Turning output of a robot's wrist joint. Datum: joint axis and the face where the next link begins; z runs into the joint.

- Next link: Ø49 bore to centre in, one 2.5 mm dowel at radius 26.8. A clamp grips a V-lip: Ø61, 1.1 mm thick at its edge, flank 15°, neck Ø58.
- Output bearing: its inner ring ends in a Ø38 boss at z = 6.2. Eight M4 screws of class 12.9 on Ø19.5 come through it and reach 6 mm further. The fixed outer ring starts at z = 7.7.
- Lip seal: runs on Ø58 from z = 3.7 to 6.7.
- Cable tube: Ø9 outside, 7 inside, its end at z = -9.5. A flat for a set screw, 0.3 mm deep, runs from z = -8.5 to -4.5. It must be held against turning and come out towards +z.
- Torque: 28 N m, and 50 when the brake is driven back.
- 30 a year.

Everything here must run true to one axis, so it is turned. The eight screws decide the material: 50 N m over 8 screws at 9.75 mm is 640 N each. At a friction of 0.15 every screw must clamp with 4.3 kN, on only 6 mm of thread. 7075-T6 holds that better than softer alloys.

A recess of Ø38.04, 1 mm deep, centres the flange on the bearing's boss. The body behind it is 8.7 mm thick and tapped right through. On the link's side are a Ø48.96 pilot, the V-lip and the neck. The neck runs on to z = 7.2 as the seal's track. It ends 0.5 mm short of the fixed ring. Bare 7075 has about 150 HB, and the seal would wear a groove in it: a track should have 30 HRC, about 285 HB or 300 HV. So the neck is hard-anodised 0.03 mm thick, with fits and threads masked, and polished to Ra 0.2 to 0.8 µm. The layer has about 350 HV. Half of it grows outward, so the neck is turned to Ø57.97 first and comes out at Ø58.

A Ø15 stub, 8 mm long, reaches into the next link. It holds the cable tube against a 1 mm shoulder, and an M3 set screw from the side locks it. With the screw loose, the tube draws out.

The part in FreeCAD (millimetres):

```python
"""Small output flange. The face where the next link begins lies at z = -47.7 here, not at 0; z runs into the joint."""

import math
import FreeCAD as App
import Part
from FreeCAD import Vector

LIP_ANGLE = 15  # flanks of the V-clamps
FIT = 0.02
PRESS = 0.01

seam = -47.7
neck, lip, lip_t = 29, 30.5, 1.1
pilot, pilot_h = 24.5, 2.5
dowel, dowel_r, dowel_l = 2.5, 26.8, 8
seal = (-44, -41)
cross = (-40, -28)
count = 8
hub_screw, hub_circle, hub_floor, hub_r = 4, 9.75, -41.5, 19
tube_r, tube_bore, stub_r = 4.5, 3.5, 7.5

# The stub of the output flange; it holds the cable tube
STUB_LENGTH, STUB_SCREW, STUB_ANGLE = 8, 3, 22.5

UP = Vector(0, 0, 1)


def polar(r, angle, z=0):
    a = math.radians(angle)
    return Vector(r * math.cos(a), r * math.sin(a), z)


def circle_of(r, count, z=0, start=0):
    return [polar(r, start + 360 * k / count, z) for k in range(count)]


def shape(points):
    """A closed outline of (radius, z) points. A third number chamfers that corner."""
    corners = []
    for i, (r, z, *size) in enumerate(points):
        p = Vector(r, 0, z)
        if size:
            for q in (points[i - 1], points[(i + 1) % len(points)]):
                way = Vector(q[0], 0, q[1]) - p
                corners.append(p + way.normalize() * size[0])
        else:
            corners.append(p)
    return Part.Face(Part.makePolygon(corners + corners[:1]))


lip_root = lip_t + (lip - neck) * math.tan(math.radians(LIP_ANGLE))
low = seam - pilot_h
stub_end = low - STUB_LENGTH
tube_foot = stub_end + 1
tube_screw_z = stub_end + STUB_LENGTH / 2
top, face = seal[1] + 0.5, cross[0] - 0.5

# The neck is drawn finished: turned to 57.97, hard-anodised 0.03 thick and polished as the seal's track
outer = [
    (stub_r, stub_end, 0.5),
    (stub_r, low),
    (pilot - FIT, low, 0.5),
    (pilot - FIT, seam),
    (lip, seam, 0.3),
    (lip, seam + lip_t),
    (neck, seam + lip_root),
    (neck, top, 0.5),
]
# The recess centres on the inner ring of the crossed-roller bearing
inner = [
    (tube_bore, stub_end, 0.5),
    (tube_bore, tube_foot),
    (tube_r, tube_foot),
    (tube_r, hub_floor, 0.4),
    (hub_r + FIT, hub_floor),
    (hub_r + FIT, face, 0.3),
]
flange = shape(outer + inner[::-1]).revolve(Vector(0, 0, 0), UP, 360)

holes = [Part.makeCylinder(hub_screw / 2, hub_floor - low, p, UP) for p in circle_of(hub_circle, count, low)]
holes.append(Part.makeCylinder((dowel - 2 * PRESS) / 2, dowel_l / 2 + 1, Vector(dowel_r, 0, seam), UP))
holes.append(Part.makeCylinder(STUB_SCREW / 2, stub_r - tube_bore,
                               polar(stub_r, STUB_ANGLE, tube_screw_z), polar(-1, STUB_ANGLE)))

result = flange.cut(holes)
Part.show(result)
```
